Swinging these arms sets a toy truck's ride height. Each carries a wheel 11.4 mm from the axle. Datum: the axle, at the end face of its housing; z outward.

1. Housing: spigot 8 x 4.5 mm with two opposite lugs, 4 wide, to radius 5.1, from z = 3.1. They line up with the arm at 150 degrees from plumb. A stop key, 2 wide and 1 high, reaches radius 5.4; it points away from the arm at 75 degrees.
2. The end face, radius 8.6, has notches 0.5 deep with 40 degree flanks, 7.15 mm from the axle on both sides, square to the arm, for settings at 0, 30, 60, 90 and 120 degrees.
3. Gears on axle and wheel hub: tip radius 6.6, z = 4.9 to 7.8.
4. Wheel hub: bore 5.75 mm, narrowing outward to 5.53, z = 4.9 to 16.4, held by a split 2.8 mm pin, head at z = 16.6, 0.3 mm barbs 6.75 behind it.
5. Beyond radius 6.8 the wheel starts at z = 8.9.
6. Tooth load 5 N; 6 mN m must not shift a setting.
7. The gears should be visible. 400,000 a year.

Visible gears and a part that must click suggest clear polycarbonate, injection moulded along the axle. The body is an oblong cup, 18.6 mm wide with a 1.1 mm floor, open toward the wheel.

The bore has keyways that pass the lugs at 150 degrees. That is 30 degrees past the last setting, so the lugs hold the arm in all five. A groove lets the stop key travel.

Two pawls lie beside the bore. Their teeth stand 9.4 mm from the root and lift 0.45 mm. At 1.9 mm thick the strain is 1.5 x 1.9 x 0.45/9.4² = 1.5 %, and it ends once the tooth drops into its notch. Windows in the floor give them room to rise.

The wheel's post is 5.55 mm across at its foot, narrows with the hub's bore to 5.33 and reaches z = 16.6. The long bearing matters more than strength: 0.2 mm of play over 11.5 mm lets the wheel lean by 1 degree. The post is hollow. Its 2.8 mm throat is 6.5 mm long and widens behind, where the pin's barbs catch.

The model, in CadQuery:

```python
"""Carrier. The origin lies on the axle at the drum's flange; the wheel's post stands on +x."""

import math
import cadquery as cq

DRAFT = 1.0
PLAY = 0.2  # running fits
SLIP = 0.1  # pivots and slides that a hand sets
LEAD_IN = 0.3
BARB = 0.3
CARRIER_ARM = 11.4
DRUM_R = 8.8
SPIGOT_D = 8.0
BAYONET_LEAN = 150
BAYONET_W = 4.0
BAYONET_R = 5.1
STOP_KEY_W, STOP_KEY_R, STOP_KEY_H = 2.0, 5.4, 1.0  # ends the carrier's turn at plumb and at the bayonet's lean
PAWL_Y, PAWL_ROOT, PAWL_TIP = (6.5, 7.8), 9.4, -1.0  # a sprung pawl on each side of the carrier
PAWL_LIFT, PAWL_FLANK, PAWL_LAND = 0.45, 40, 0.3  # its tooth
CARRIER_R, CARRIER_FLOOR, CARRIER_RIM, CARRIER_RING_R = 9.3, (2.0, 3.1), 7.8, 8.0
POST_D, POST_TOP, POST_THROAT = 5.55, 16.6, 6.5
PIN_D = 2.8
HUB_GEAR_Z = 4.9


def sin(degrees):
    return math.sin(math.radians(degrees))


def cos(degrees):
    return math.cos(math.radians(degrees))


def tan(degrees):
    return math.tan(math.radians(degrees))


def level(z):
    return cq.Workplane("XY", origin=(0, 0, z))


def pair(x0, x1, y0, y1, z0, z1):
    """A block on each side of the carrier."""
    centres = [((x0 + x1) / 2, side * (y0 + y1) / 2) for side in (1, -1)]
    return level(z0).pushPoints(centres).rect(x1 - x0, y1 - y0).extrude(z1 - z0)


def turn(profile):
    """Revolves (radius, z) points about the post's axis."""
    points = [(0, profile[0][1]), *profile, (0, profile[-1][1])]
    return (
        cq.Workplane("XZ", origin=(CARRIER_ARM, 0, 0))
        .polyline(points)
        .close()
        .revolve(360, (0, 0, 0), (0, 1, 0))
    )


def carrier_outline(radius):
    return level(CARRIER_RIM).center(CARRIER_ARM / 2, 0).slot2D(CARRIER_ARM + 2 * radius, 2 * radius)


low, high = CARRIER_FLOOR
inside, collar_top, (inner, outer) = CARRIER_R - 1.2, HUB_GEAR_Z - PLAY, PAWL_Y

carrier = carrier_outline(CARRIER_R).extrude(low - CARRIER_RIM, taper=DRAFT)
carrier = carrier.cut(carrier_outline(CARRIER_R - 1.1).extrude(high - CARRIER_RIM, taper=DRAFT))

# toothed hub that bears on the flange, and runs on under the wheel's post
gaps = level(SLIP).polarArray(CARRIER_RING_R + 0.2, 120, 120, 7).rect(1.0, 1.1).extrude(low - SLIP)
hub = (
    level(SLIP)
    .circle(CARRIER_RING_R)
    .extrude(low - SLIP)
    .cut(gaps)
    .cut(pair(PAWL_TIP - 1, 9, inner - 0.9, 9, SLIP, low))
    .union(pair(6, CARRIER_ARM + 3.5, 2.0, 3.6, SLIP, low))
)
carrier = carrier.union(hub)

# collar round the lugs: at the bayonet's lean the axle gear holds the carrier by it
carrier = carrier.union(level(high).circle(inner - 0.25).circle(inner - 1.25).extrude(collar_top - high))

# bore, keyways that pass the lugs, their ramps, and the way of the drum's key
half = BAYONET_W / 2 + SLIP
ramp = half + 0.3 / tan(35)
keyway = (
    cq.Workplane("YZ")
    .polyline([(-half, 0), (half, 0), (half, high - 0.3), (ramp, high), (-ramp, high), (-half, high - 0.3)])
    .close()
    .extrude(DRUM_R, both=True)
    .intersect(level(0).circle(BAYONET_R + SLIP).extrude(high))
)
carrier = carrier.cut(level(0).circle((SPIGOT_D + SLIP) / 2).extrude(high)).cut(keyway)
key_way = (
    level(0)
    .polyline([(0, 0), *((9 * cos(angle), 9 * sin(angle)) for angle in (180 - BAYONET_LEAN / 2, 180, 180 + BAYONET_LEAN / 2))])
    .close()
    .extrude(STOP_KEY_H + PLAY)
    .intersect(level(0).circle(STOP_KEY_R + PLAY).extrude(STOP_KEY_H + PLAY))
)
carrier = carrier.cut(key_way)
for way in (1, -1):
    carrier = carrier.cut(
        level(0)
        .box(inner - 0.2, STOP_KEY_W, STOP_KEY_H + PLAY, centered=(False, True, False))
        .rotate((0, 0, 0), (0, 0, 1), 180 + way * BAYONET_LEAN / 2)
    )

# two pawls under windows of the floor; their teeth click into the flange's notches
windows = pair(PAWL_TIP - 0.3, PAWL_ROOT, inner - 0.25, outer + 0.25, low, high).edges("|Z").fillet(0.4)
carrier = carrier.cut(windows).union(pair(PAWL_TIP, PAWL_ROOT + 2.6, inner, outer, SLIP, low))
land = PAWL_LAND / 2
foot = land + (PAWL_LIFT + SLIP) / tan(PAWL_FLANK)
tooth = (
    cq.Workplane("XZ", origin=(0, outer, 0))
    .polyline([(-land, -PAWL_LIFT), (land, -PAWL_LIFT), (foot, SLIP), (-foot, SLIP)])
    .close()
    .extrude(outer - inner)
)
carrier = carrier.union(tooth).union(tooth.mirror("XZ"))

# hollow post of the wheel, on five ribs; two more tie it to the collar
for angle in range(-90, 91, 45):
    carrier = carrier.union(
        cq.Workplane("XY")
        .box(inside + 0.4 - 3, 1.0, HUB_GEAR_Z - 2 * PLAY - high, centered=(False, True, False))
        .translate((3, 0, high))
        .rotate((0, 0, 0), (0, 0, 1), angle)
        .translate((CARRIER_ARM, 0, 0))
    )
ties = pair(3, CARRIER_ARM, 2.0, 3.3, high, collar_top).cut(level(high).circle(inner - 0.5).extrude(collar_top - high))
carrier = carrier.union(ties)
post = turn([
    (3.5, high),
    (3.5, collar_top),
    (POST_D / 2, collar_top),
    (POST_D / 2 - 0.11, POST_TOP - LEAD_IN),
    (POST_D / 2 - 0.11 - LEAD_IN, POST_TOP),
])
bore = turn([
    (PIN_D / 2 + BARB + 0.08, low),
    (PIN_D / 2 + BARB, POST_TOP - POST_THROAT),
    (PIN_D / 2, POST_TOP - POST_THROAT),
    (PIN_D / 2, POST_TOP - 0.1),
    (PIN_D / 2 + 0.1, POST_TOP),
])
carrier = carrier.union(post).cut(bore)

result = carrier
```
